- Keeps an electronics case at a fixed distance from the steel bracket it hangs on.
- The two flat faces stand 18 mm apart. One M8 bolt crosses the gap at each of four places and goes through this piece.
- Each bolt is tightened to 10 N m, which clamps with about 6 kN.
- Room round each bolt: 15 mm radius.
- The case's plate is aluminium, so the contact face should not dig in.
- Indoors, dry, in plain view between case and bracket.
- 1,600 a year.

With the length set by the gap, what remains is how much face to put under 6 kN. I make a plain round bush, turned and parted off from 20 mm 6061-T6 bar, 18 mm long with a 9 mm bore that lets the M8 bolt pass freely.

After the edges are broken by 0.3 mm, each end has about 220 mm² of face. The pressure is 6,250/220 = 28 MPa, about a tenth of the alloy's yield, so neither the bush nor the aluminium plate is marked. A 20 mm outside also stays well inside the 15 mm radius.

Round stock needs no alignment when the case is hung. All four must be equally long, or the case would hang crooked, so both ends are faced. Black anodising finishes the visible surface.

The part in FreeCAD (millimetres):

```python
"""Case spacer."""

import FreeCAD as App
import Part
from FreeCAD import Vector

CLEAR = {3: 3.4, 4: 4.5, 5: 5.5, 6: 6.6, 8: 9}
BREAK = 0.3
BRACKET_X = -156
POST_R = 10
CASE_X1 = -174


def turned(outer, inner, h):
    """A ring with its square outside corners broken."""
    ring = Part.makeCylinder(outer, h).cut(Part.makeCylinder(inner, h))
    rims = [e for e in ring.Edges if isinstance(e.Curve, Part.Circle)]
    return ring.makeChamfer(BREAK, rims)


result = turned(POST_R, CLEAR[8] / 2, BRACKET_X - CASE_X1)
Part.show(result)
```
